- Inner body of an SC plug: locks to the adapter and houses the sprung ferrule. Sizes in mm, z from the nose.
- Adapter: nose bore 4.8. Two hooks catch at z 5.5, behind ridges 6.7 across, and close on a neck 5.3 across with 2.3 of room.
- Ferrule 2.499, its tip sloped 8°. Its hub has a 45° cone, 3.2 across at z 6.0, and a flange 3.6 square on a 4.6 circle, ending at z 9.2. Centre it at rest; pushed back 0.5, it floats at least 0.1 toward the key and turns 1.5° at most, nominally.
- Outer grip: room 5.55 x 6.8, its corners cut 0.7, and 1.2 on the side of the grip's key (+x); up to z 8.5 the room is 6.0 round, 5.55 wide, with windows 3.2 wide from z 2.4 and channels 3.0 x 7.3 from z 5.3 to clear the ridges. It pushes forward through window ends 1.8 ±0.043 wide at z 9.1, and slides back 2.0 until its bars, ending at z 2.4, meet the ridges.
- Rear body: tube 4.9 to 5.05 across from z 11.2; barbs 3.0 wide, 5.9 across, rear faces at z 17.4; side keys 2.5 wide; collar at z 19.7.
- Loads: 49 N on the ridges, 79 N on the barbs.
- 500,000 a year.

Thin walls, arms that spread once and a grip that slides outside suit PA6, moulded with two halves and two core slides.

Outside it is 5.35 x 6.6, with a 5.8 round nose up to z 10.5. A round bore of 4.8 or 4.95 would leave 0.3 of wall or less across the 5.35 width, so slits 2.6 wide open them. The rear slits also free two arms to snap over the barbs and take the rear body's keys.

The hub's pocket is 3.67 across the flats. With flats 2.86 long, 0.07 of play turns the hub about 1.4°. It is 3.9 the other way for float, behind a centring cone.

Ridges 2.8 wide run from z 4.4 to 5.5 and stand 0.7 above the neck. At 49 N they are estimated at 32 MPa, with a corner peak of 56. Damp nylon yields near 45, so the lock needs a pull test. Lugs 1.73 wide end at z 9.1, where the grip's windows push and key them. The frame ends at 19.5, which leaves 0.2 of overtravel for the snap.

The part in CadQuery (millimetres):

```python
"""SC frame."""

from math import radians, tan
import cadquery as cq

DRAFT = 0.5
SLOPE = tan(radians(DRAFT))
PLAY, FIT, END_PLAY = 0.1, 0.2, 0.2  # beside a tab; in a sliding fit; past the click of a snap
KEY_PLAY, FLOAT, LEAD = 0.07, 0.15, 0.55  # across the keys of the angled tips; each side of the hub along x, where the key is; funnel of its pocket
MATED = 0.5  # how far the opposite ferrule pushes a hub back
GATE_W, GATE_DEPTH = 1.2, 0.3  # flat that sinks a gate's stub below a sliding face
EDGE = 0.15
SC_H = 8.95
SC_NOSE_D = 4.8
SC_CATCH = 5.5
SC_FERRULE_D = 2.499
RIDGE_H = 6.7
NECK_H = 5.3
HOOK_ROOM = 2.3
GRIP_STROKE = 2.0
WINDOW_START = 2.4
WINDOW_END = 9.1
WINDOW_END_W = 1.8
VALLEY = NECK_H / 2
HOOK_ROOM_END = SC_CATCH + HOOK_ROOM
FRAME_W = 5.35
FRAME_H = 6.6
FRAME_L = 19.5
FRAME_NOSE_D = 5.8
RIDGE_W = 2.8
LUG_H = 8.0
FRAME_CHAMFERS = (0.7, 1.2)  # unequal, so that the grip's key goes on one way to the ferrule's slope
SC_NOSE_DEPTH, SC_STROKE, NOSE_SLIT_W = 5.4, 2.0, 2.6
SC_SEAT = 6.0
SC_HUB_D = 3.2
SC_FLANGE_AF = 3.6
SC_FLANGE_D = 4.6
SC_FLANGE_END = 9.2
SC_TUBE_D = 4.9
SC_SLIT_W = 2.6
BARB_START = 16
BARB_END = 17.4
BARB_WINDOW_W = 3.2
GRIP_STEP = 8.5
SC_GATE = SC_NOSE_DEPTH + GATE_W / 2
SC_STOP = SC_FLANGE_END + SC_STROKE


def round_solid(steps):
    """A solid of revolution under (diameter, z) pairs."""
    points = [(0, steps[0][1]), *[(d / 2, z) for d, z in steps], (0, steps[-1][1])]
    return cq.Workplane("XZ").polyline(points).close().revolve(360, (0, 0, 0), (0, 1, 0))


def hub_pocket(floor, hole_d, seat, af, bore, step):
    """A cone centres the hub at rest; flats on +-y, parallel up to where it is mated, key it while it floats along x; a funnel turns it into line."""
    def cone(d):
        return d, seat[1] + (d - seat[0]) / 2

    land = cone(bore)[1]
    drafted = step - LEAD - land - MATED
    draft = 2 * SLOPE * drafted
    width, height = af + 2 * FLOAT, af + KEY_PLAY
    flats = (
        cq.Workplane("XY", origin=(0, 0, floor))
        .rect(width, height)
        .workplane(offset=land + MATED - floor)
        .rect(width, height)
        .workplane(offset=drafted)
        .rect(width + draft, height + draft)
        .workplane(offset=LEAD)
        .rect(width + bore - af, height + bore - af)
        .loft(ruled=True)
    )
    return flats.intersect(
        round_solid([(hole_d, floor), cone(hole_d), cone(bore), (bore + 2 * SLOPE * (step - land), step)])
    )


def slit(width, start, end, radius=0.3):
    """A drafted slit, seen along x."""
    mouth = width / 2 + SLOPE * abs(end - start)
    return (
        cq.Workplane("YZ")
        .polyline([(-width / 2, start), (width / 2, start), (mouth, end), (-mouth, end)])
        .close()
        .extrude(FRAME_W / 2, both=True)
        .edges("|X and >Z" if start > end else "|X and <Z")
        .fillet(radius)
    )


def sc_frame_cores():
    """The nose bore, open at its narrow sides; and the hub's pocket, the rear bore and the slits that free the arms."""
    nose = round_solid(
        [(SC_NOSE_D, 0), (SC_NOSE_D, SC_NOSE_DEPTH - 0.2), (SC_NOSE_D - 0.4, SC_NOSE_DEPTH)]
    ).union(slit(NOSE_SLIT_W, SC_NOSE_DEPTH, 0))
    bore, step = SC_TUBE_D + PLAY / 2, SC_STOP - END_PLAY
    rear = (
        hub_pocket(SC_NOSE_DEPTH, SC_FERRULE_D + 2 * FIT, (SC_HUB_D, SC_SEAT), SC_FLANGE_AF, SC_FLANGE_D + FIT, step)
        .union(round_solid([(bore, step), (bore + 2 * SLOPE * (FRAME_L - step), FRAME_L)]))
        .union(slit(SC_SLIT_W, step, FRAME_L))
    )
    return nose, rear


crest, foot, ridge_start, shoulder = RIDGE_H / 2, SC_NOSE_D / 2, WINDOW_START + GRIP_STROKE, GRIP_STEP + GRIP_STROKE
ridge = [(foot, ridge_start), (crest - EDGE, ridge_start), (crest, ridge_start + 0.4), (crest, SC_CATCH), (foot, SC_CATCH)]
lug = [(foot, HOOK_ROOM_END), (crest, HOOK_ROOM_END), (LUG_H / 2, WINDOW_END - 0.4), (LUG_H / 2, WINDOW_END), (foot, WINDOW_END)]

# the frame's round nose, and its eight-sided rear
nose = (
    cq.Workplane("XY")
    .circle(FRAME_NOSE_D / 2)
    .extrude(shoulder)
    .intersect(cq.Workplane("XY").rect(FRAME_W, FRAME_H).extrude(shoulder))
    .faces("<Z")
    .edges()
    .chamfer(PLAY)
)
rear = (
    cq.Workplane("XY", origin=(0, 0, shoulder))
    .rect(FRAME_W, FRAME_H)
    .extrude(FRAME_L - shoulder)
    .edges("|Z and <X")
    .chamfer(FRAME_CHAMFERS[0])
    .edges("|Z and >X")
    .chamfer(FRAME_CHAMFERS[1])
)
frame = nose.union(rear)

# the neck that the adapter's hooks close on
frame = frame.cut(
    cq.Workplane("XY", origin=(0, 0, SC_CATCH + HOOK_ROOM / 2))
    .pushPoints([(0, VALLEY + 0.5), (0, -VALLEY - 0.5)])
    .box(FRAME_W, 1, HOOK_ROOM)
)

for points, width in (
    (ridge, RIDGE_W),  # the hooks catch behind it
    (lug, WINDOW_END_W - KEY_PLAY),  # the grip pushes on it, and its window's end keys it
):
    rib = cq.Workplane("YZ").polyline(points).close().extrude(width / 2, both=True)
    frame = frame.union(rib).union(rib.mirror("XZ"))

barb_window_h = BARB_END - BARB_START + END_PLAY
barb_window = cq.Workplane("XY", origin=(0, 0, BARB_END - barb_window_h / 2)).box(
    BARB_WINDOW_W, 2 * FRAME_H, barb_window_h
)
gate_flat = cq.Workplane("XY", origin=(FRAME_W / 2, 0, SC_GATE)).box(2 * GATE_DEPTH, SC_H, GATE_W)
nose_core, rear_core = sc_frame_cores()

result = frame.cut(barb_window).cut(nose_core).cut(rear_core).cut(gate_flat)
```
